The power and control electronics of a small underwater vehicle ride on one tray in a sealed tube of 98 mm bore, and draw out with its rear cap. 40 a year.

Positions in mm: x from the tube's axis, right positive, seen from above with the front upward; y forward from the rear cap's inner face. The front cap is at y 288.
- Two feet on the rear cap, M4 screws from below: (±26, 6).
- On top: modem, M3 screws that reach 5 mm in, (±22, 198) and (±22, 278); circuit board on pillars with 5 mm M3 studs, (±31, 79) and (±31, 171).
- Underneath: heat block, M4 from above, (±40, 179) and (±40, 269); fuse block, M3 from below, 5 mm in, (±16, 136); six motor controllers, M3 from above, x ±6, ±18, ±30, y 63 and 93. They shed heat into the tray.
- Leads cross at (0, 42), (16, 182) and (±39.5, 140). The tether's lead leaves the rear cap on the axis and must rise above the tray.

Units hang on both faces, so a flat plate on the tube's axis, where the bore is widest, gives each side the most height. At 96 mm wide and 6 thick its corners lie 48.1 mm from the axis, 0.9 clear of the bore. It is 286 mm long and stops 2 mm short of the front cap.

Thickness follows from the threads: the M3 screws and studs reach 5 mm in, and 6 mm of aluminium holds them without inserts or loose nuts. The same plate spreads the motor controllers' heat towards the heat block. It is left bare, as the tube is dry.

The outline and the 7 x 22 mm lead slots are laser-cut from 6061 sheet; the holes are drilled and tapped on a mill. A notch 16 wide and 26 deep in the rear edge lets the tether's lead bend upward from the axis.

The model, in FreeCAD:

```python
"""Tray. Here x points left and y aft, with the rear cap's inner face at y 140; z points up from the tray's underside."""

import FreeCAD as App
import Part
from FreeCAD import Vector

CLEAR = {2: 2.4, 3: 3.4, 4: 4.5, 5: 5.5, 6: 6.6, 8: 9}
HULL_L = 320
HULL_FRONT = -164
HULL_REAR = HULL_FRONT + HULL_L
CAP_SPIGOT = 16
TRAY_W, TRAY_T, TRAY_Y = 96, 6, (HULL_FRONT + CAP_SPIGOT + 2, HULL_REAR - CAP_SPIGOT)
TRAY_NOTCH, TRAY_SLOT, TRAY_SLOTS = (16, 26), (7, 22), [(0, 98), (-16, -42), (-39.5, 0), (39.5, 0)]
FOOT, FOOT_X, FOOT_HOLE = (20, 12, 10), 21, 5
ESC_HOLE = 15
ESC_Y = 62
ESC_X = (-30, -18, -6, 6, 18, 30)
FUSES_HOLE = 16
FUSES_Y = 4
CONVERTER_Y = -84
SADDLE_HOLE = (40, 45)
MODEM_HOLE = (22, 40)
MODEM_Y = -98
BOARD_HOLE = (31, 46)
BOARD_Y = 15


def corners(x, y, about=0):
    return [(i * x, about + k * y) for i in (-1, 1) for k in (-1, 1)]


def rounded_box(length, width, height, radius, corner):
    """A box with its upright edges rounded."""
    box = Part.makeBox(length, width, height, corner)
    upright = [e for e in box.Edges if e.BoundBox.ZLength > height / 2]
    return box.makeFillet(radius, upright)


def slot(x, y):
    """A cutter for a slot along y, centred on (x, y)."""
    r = TRAY_SLOT[0] / 2
    h = TRAY_SLOT[1] / 2 - r
    a, b = Vector(x + r, y - h, -1), Vector(x + r, y + h, -1)
    c, d = Vector(x - r, y + h, -1), Vector(x - r, y - h, -1)
    wire = Part.Wire([
        Part.LineSegment(a, b).toShape(),
        Part.Arc(b, Vector(x, y + h + r, -1), c).toShape(),
        Part.LineSegment(c, d).toShape(),
        Part.Arc(d, Vector(x, y - h - r, -1), a).toShape(),
    ])
    return Part.Face(wire).extrude(Vector(0, 0, TRAY_T + 2))


def holes(points, radius):
    return [Part.makeCylinder(radius, TRAY_T + 2, Vector(x, y, -1)) for x, y in points]


ESC_SCREWS = [(x, ESC_Y + dy) for x in ESC_X for dy in (-ESC_HOLE, ESC_HOLE)]
FUSES_SCREWS = [(x, FUSES_Y) for x in (-FUSES_HOLE, FUSES_HOLE)]
MODEM_SCREWS = corners(*MODEM_HOLE, MODEM_Y)
BOARD_SCREWS = corners(*BOARD_HOLE, BOARD_Y)
SADDLE_SCREWS = corners(*SADDLE_HOLE, CONVERTER_Y)
FOOT_SCREWS = [(s * (FOOT_X + FOOT_HOLE), TRAY_Y[1] - FOOT[1] / 2) for s in (-1, 1)]

front, rear = TRAY_Y
tray = rounded_box(TRAY_W, rear - front, TRAY_T, 3, Vector(-TRAY_W / 2, front, 0))
notch = rounded_box(TRAY_NOTCH[0], 2 * TRAY_NOTCH[1], TRAY_T + 2, 4,
                    Vector(-TRAY_NOTCH[0] / 2, rear - TRAY_NOTCH[1], -1))

cutters = [notch] + [slot(x, y) for x, y in TRAY_SLOTS]
cutters += holes(ESC_SCREWS, CLEAR[3] / 2)
cutters += holes(FOOT_SCREWS + SADDLE_SCREWS, CLEAR[4] / 2)
cutters += holes(FUSES_SCREWS + MODEM_SCREWS + BOARD_SCREWS, 3 / 2)

result = tray.cut(cutters)
Part.show(result)
```
